This pin ties one end of a stretch band to the bracket of a watch holder. It has to carry the band's full pull of 30 N, and the band must swing freely on it.

Measure from the middle of the pin, along its axis. The bracket is 0.3 mm brass folded back on itself, 2.1 mm high inside, with its edges at ±2.75 mm. A notch in the fold, from -0.85 to +0.85 mm, takes the band's end loop. The loop is 1.5 mm wide and 1.7 mm high inside. At each edge an ear closes the fold behind the pin, and its edge will be hollowed to suit your diameter.

The pin goes in sideways once the band is in place, and must then stay for good. All parts are already gilded. Nothing may stick out beyond ±3.5 mm. Make 40,000 a year.

The loop leaves 1.7 mm, and I use a 1.55 mm shank, so the band swings with 0.15 mm of play. The bracket supports the pin on both sides of the notch, over 1.9 mm each. Taking those supports as 3.6 mm apart at their centres, 30 N gives 27 N·mm and 74 MPa, which brass C260 bears.

The shank spans the bracket's 5.5 mm. A head of 2.15 mm at each end stands 0.3 mm proud of the shank all round. It overlaps the fold where the pin bears on it, and the hollowed ear behind, so the pin can't wander sideways. Both heads are 0.2 mm high with rounded edges, and the pin ends at ±2.95 mm.

One head is formed cold when the pin is made. The other is spun over after the pin is in, which needs no heat and so spares the gilding.

CAD program (CadQuery, mm):

```python
"""Anchor pin."""

import cadquery as cq

NECK_W = 5.5
PIN_D, ANCHOR_HEAD_D, ANCHOR_HEAD_H = 1.55, 2.15, 0.2
HEAD_R = 0.15

end = NECK_W / 2
result = (
    cq.Workplane("XY", origin=(0, 0, -end - ANCHOR_HEAD_H))
    .circle(ANCHOR_HEAD_D / 2)
    .extrude(ANCHOR_HEAD_H)
    .faces(">Z")
    .workplane()
    .circle(PIN_D / 2)
    .extrude(NECK_W)
    .faces(">Z")
    .workplane()
    .circle(ANCHOR_HEAD_D / 2)
    .extrude(ANCHOR_HEAD_H)
    .faces("<Z or >Z")
    .edges()
    .fillet(HEAD_R)
)
```
